Needed for binoculars, 120,000 a year: the part that closes a barrel's rear end and guides the eyepiece.

z in mm, backwards from the prism holder's rear face, which presses on this part with 11 N:
- aluminium barrel: bore 28 H8 to z 2.7, then a shoulder up to 29; thread M30 x 1 from z 4.2 to the barrel's end at z 9
- eyepiece tube: thread M16 x 1.5 at z 1.5–8.4, plain 17.6 h7 from z 10.1; turns 110° each way to correct one eye
- a ring turning with the tube leaves room behind the barrel: 20.1 across, to z 19.8
- stop pin for that ring, on one barrel of the two: 2 x 8, 12 from the axis, standing 3.8 out of the barrel's end; 83 N sideways

The eyepiece must not wobble. The joint to the barrel keeps out drizzle. Assembly is from behind. -10 to 50 °C.

Wobble is settled by the guide's clearance and length. So close a guide binds unless it is true to the thread, so both are turned in one chucking, from aluminium 6061, then black anodised.

The nose, 27.95 mm across, centres the part in the barrel, and a step at z 2.7 seats on the shoulder. A groove 26.4 mm across takes a 1 mm O-ring, squeezed to 0.8 mm in the 28 mm bore. The M30 thread pulls it home and is locked with lacquer, because the stop pin's 83 N, 12 mm from the axis, turns the part with 1 N m and could unscrew it.

Inside, the M16 thread runs from z 2 to 8. Behind it a 17.63 mm bore guides the tube, with 0.03 mm of clearance. A neck 20 mm across carries this guide back to z 19.3, inside the ring's room, so it holds the tube over a length of about 8 mm.

Two blind holes, 12 mm either side of the axis, take a pin spanner. They are reamed to 1.99 mm and 4.5 mm deep, so one of them also holds the stop pin by a press fit. One part thus serves both barrels.

CAD program (OpenSCAD, mm):

```openscad
// Eyepiece mount. Seats on a shoulder in the barrel and guides the eyepiece; one of its blind spanner holes takes the dioptre's stop pin.

$fn = 96;
eps = 0.01;

BREAK = 0.3;
PRISM_Y = 59;
BARREL_L = 84;
REAR_BORE = 28;
HOLDER_L = 17.5;
HOLDER_WALL = 1.5;
HOLDER_Y = PRISM_Y - HOLDER_WALL;
MOUNT_Y = HOLDER_Y + HOLDER_L;
MOUNT_THREAD = 30;
MOUNT_PITCH = 1;
MOUNT_THREAD_L = 3.8;
MOUNT_BORE = 17.63;
MOUNT_NECK_D = 20;
MOUNT_NECK_L = 10.3;
MOUNT_NOSE_L = 2.7;
MOUNT_L = BARREL_L - MOUNT_Y;
MOUNT_GROOVE = [26.4, 0.7, 2.2];
STOP_PIN_R = 12;
STOP_HOLE_D = 1.99;
STOP_DRILL = 1.85;
STOP_HOLE_L = 4.5;
TUBE_THREAD = 16;
MOUNT_STEP = 8;
MOUNT_END = MOUNT_L + MOUNT_NECK_L;
MOUNT_INSIDE = [[MOUNT_BORE + 2 * BREAK, MOUNT_END], [MOUNT_BORE, MOUNT_END - 0.5], [MOUNT_BORE, MOUNT_STEP]];
MOUNT_RELIEF = [REAR_BORE, MOUNT_NOSE_L + 1, MOUNT_L - MOUNT_THREAD_L];
MOUNT_RECESS = [[TUBE_THREAD, 2], [23, 2], [23, 0]];

// A round body from [diameter, z] corners.
module turned(outline) {
    rotate_extrude()
        polygon([for (p = outline) [p[0] / 2, p[1]]]);
}

function chamfered(d, z0, z1, c) =
    [[d - 2 * c, z0], [d, z0 + c], [d, z1 - c], [d - 2 * c, z1]];

// Arc from a flat at z up into a cylinder of diameter d.
function foot_fillet(d, z, r) =
    [for (a = [270:-7.5:180]) [d + 2 * r * (1 + cos(a)), z + r * (1 + sin(a))]];

module outer_groove(groove) {
    d = groove[0];
    z0 = groove[1];
    z1 = groove[2];
    translate([0, 0, z0])
        difference() {
            cylinder(d = d + 5, h = z1 - z0);
            translate([0, 0, -eps])
                cylinder(d = d, h = z1 - z0 + 2 * eps);
        }
}

function mount_outside() =
    let (
        nose = REAR_BORE - 0.05,
        shoulder = MOUNT_THREAD - MOUNT_PITCH - 0.1,
        start = MOUNT_L - MOUNT_THREAD_L
    )
    concat(
        [[nose - 0.4, 0], [nose, 0.2], [nose, MOUNT_NOSE_L], [shoulder, MOUNT_NOSE_L]],
        chamfered(MOUNT_THREAD, start, MOUNT_L, (MOUNT_THREAD - shoulder) / 2),
        // The fillet is at the foot of the neck
        foot_fillet(MOUNT_NECK_D, MOUNT_L, 0.4),
        [[MOUNT_NECK_D, MOUNT_END]]
    );

module body() {
    turned(concat(mount_outside(), MOUNT_INSIDE, [[TUBE_THREAD, MOUNT_STEP]], MOUNT_RECESS));
}

module stop_hole(d, depth) {
    translate([0, 0, MOUNT_L - depth])
        cylinder(d = d, h = depth + eps);
}

difference() {
    body();
    outer_groove(MOUNT_GROOVE);
    outer_groove(MOUNT_RELIEF);
    for (y = [-STOP_PIN_R, STOP_PIN_R])
        translate([0, y, 0]) {
            stop_hole(STOP_HOLE_D, STOP_HOLE_L);
            stop_hole(STOP_DRILL, STOP_HOLE_L + 0.6);
        }
}
```
